Two air cylinders in a robot's gripper need a crosspiece to push against. It stands between two parallel beams, 310 mm apart and 80 mm high, and may not rise above or hang below them. Each beam sends two M8 screws into its ends, 20 mm apart at mid-height. Both cylinders sit on the same side. One, at the middle, has a 35 mm nose that must pass through and four M6 threads on a 38 mm square; it pushes with 750 N. The other, 100 mm to one side, has a 45 mm nose, M8 threads on a 56.5 mm square and 1,870 N. There are 300 grippers a year.

The cylinders' screws pass right through and clamp across the piece. A hollow section would be squeezed in, so this is a solid bar of 6061-T6, 40 × 80 mm, sawn to 310 mm.

Two bores of 35.5 and 45.5 mm take the noses, with 0.5 mm of play. Around them lie four 6.6 mm and four 9 mm holes. Between the bores 59.5 mm of metal remain, and 17 mm above and below the larger one.

The larger cylinder acts 55 mm from one end. As a beam resting on its ends, the bar sees 1,870 × 55 × 255 / 310 = 85 N m there. When the smaller one loads the bar the same way, it adds at most 750 / 2 × 55 = 21 N m. At the larger bore, the weakest section, these 106 N m are about 11.5 MPa, while the alloy yields at some 240 MPa. Even if the whole bar were as weak as at that bore, it would bend by less than 0.1 mm, so stiffness is ample too.

Each end has two M8 threads, 22 mm deep, which keeps their drilled holes clear of the larger bore. With two screws an end cannot turn.

The model, in build123d:

```python
"""Cylinder rung. Solid, as the cylinders' screws clamp across it."""

import math
from collections import namedtuple
from build123d import *

X, Y, Z = Vector(1, 0, 0), Vector(0, 1, 0), Vector(0, 0, 1)
LEAD_IN = 0.8
PITCH = {3: 0.5, 4: 0.7, 5: 0.8, 6: 1, 8: 1.25, 10: 1.5, 12: 1.75, 16: 2, 20: 2.5}
TAP_DRILL = {3: 2.5, 4: 3.3, 5: 4.2, 6: 5, 8: 6.8, 10: 8.5, 12: 10.2, 16: 14, 20: 17.5}
CLEARANCE = {3: 3.4, 4: 4.5, 5: 5.5, 6: 6.6, 8: 9, 10: 11, 12: 13.5, 16: 17.5, 20: 22}
HEAD_D = {3: 5.5, 4: 7, 5: 8.5, 6: 10, 8: 13, 10: 16, 12: 18, 16: 24, 20: 30}
BOTH = (1, -1)


def spun(profile):
    """A profile of (r, z) turned about z."""
    return Solid.revolve(Face(Wire.make_polygon([(r, 0, z) for r, z in profile])), 360, Axis.Z)


Seat = namedtuple("Seat", "at up d depth cored fit", defaults=(0, False))  # a round face or bore; at: the middle of its mouth; cored: the hole that is there before
Flat = namedtuple("Flat", "at up length width depth")  # a faced rectangle
Drilling = namedtuple("Drilling", "at up d depth tap thread ream sink pitch", defaults=(0, 0, False, None, 0))  # sink: a counterbore (d, depth); pitch: if it is fine


def facing(at, up):
    """The plane at a place that looks along up."""
    return Plane(Vector(at), x_dir=X if abs(up.X) < 1e-6 else Z.cross(up), z_dir=up)


def grid(at, pitch):
    return [(at[0] + sx * pitch[0] / 2, at[1] + sy * pitch[1] / 2) for sx in (-1, 1) for sy in (-1, 1)]


def tapped(places, up, m, thread, through=0):
    return [Drilling(Vector(p), up, TAP_DRILL[m], through or thread + math.ceil(3 * PITCH[m]), m, thread) for p in places]


def cleared(places, up, m, depth, sink=0):
    return [Drilling(Vector(p), up, CLEARANCE[m], depth, sink=(math.ceil(HEAD_D[m] * 1.08), sink) if sink else None) for p in places]


def tool_shape(cut):
    """What a machined feature takes away."""
    if isinstance(cut, Flat):
        return facing(cut.at, cut.up) * Pos(-cut.length / 2, -cut.width / 2, -cut.depth) * Solid.make_box(cut.length, cut.width, cut.depth + 1)
    r = cut.d / 2
    if isinstance(cut, Seat):
        wall = [(0, -cut.depth), (r, -cut.depth), *([(r, -LEAD_IN), (r + LEAD_IN, 0)] if cut.fit else [])]
    else:
        wall = [(0, -cut.depth - 0.3 * cut.d), (r, -cut.depth)]
        if cut.tap:
            wall = wall + [(r, -cut.thread), (cut.tap / 2, -cut.thread)] if cut.thread < cut.depth else [(0, -cut.depth), (cut.tap / 2, -cut.depth)]
        if cut.sink:
            wall += [(wall[-1][0], -cut.sink[1]), (cut.sink[0] / 2, -cut.sink[1])]
    return facing(cut.at, cut.up) * spun([*wall, (wall[-1][0], 1), (0, 1)])


def machine(seats=(), holes=()):
    """Cuts faces and bores, then holes, from the part that is being built."""
    for seat in seats:
        add(tool_shape(seat), mode=Mode.SUBTRACT, clean=False)
    if holes:
        add([tool_shape(hole) for hole in holes], mode=Mode.SUBTRACT, clean=False)


FRAME_W = 390
BEAM_W = 40
BEAM_H = 80
RUNG_L = FRAME_W - 2 * BEAM_W
CYLINDER_RUNG_Y = 480
JAW_STROKE = 160
LUG_Y = 690
CLAMP_STROKE = 320
CLAMP_X = 100
AirCylinder = namedtuple("AirCylinder", "bore stroke length cap side pitch screw nose nose_l rod thread reach hose")
CYLINDER_Y = CYLINDER_RUNG_Y - BEAM_W / 2
JAW_CYLINDER = AirCylinder(40, JAW_STROKE, 105 + JAW_STROKE, 33, 54, 38, 6, 35, 21.3, 16, (12, 1.25, 24), LUG_Y - CYLINDER_Y, (6, 4))
CLAMP_CYLINDER = AirCylinder(63, CLAMP_STROKE, 121 + CLAMP_STROKE, 37, 75, 56.5, 8, 45, 27, 20, (16, 1.5, 32), 470, (8, 5.5))


def cylinder_seat(c, at, up, thickness):
    return Seat(Vector(at), up, c.nose + 0.5, thickness + 0.5)


def cylinder_holes(c, at, up, thickness):
    return cleared([facing(at, up).from_local_coords(p) for p in grid((0, 0), (c.pitch, c.pitch))], up, c.screw, thickness)


RUNG_HOLES = [h for s in BOTH for h in tapped([(x, s * RUNG_L / 2, 0) for x in (-10, 10)], Y * s, 8, 22)]
JAW_MOUNT, CLAMP_MOUNT = ((c, (BEAM_W / 2, y, 0), X, BEAM_W) for c, y in ((JAW_CYLINDER, 0), (CLAMP_CYLINDER, -CLAMP_X)))
CYLINDER_RUNG_SEATS, CYLINDER_RUNG_HOLES = [cylinder_seat(*JAW_MOUNT), cylinder_seat(*CLAMP_MOUNT)], cylinder_holes(*JAW_MOUNT) + cylinder_holes(*CLAMP_MOUNT)

with BuildPart() as bar:
    Box(BEAM_W, RUNG_L, BEAM_H)
    machine(CYLINDER_RUNG_SEATS, RUNG_HOLES + CYLINDER_RUNG_HOLES)

result = bar.part
```
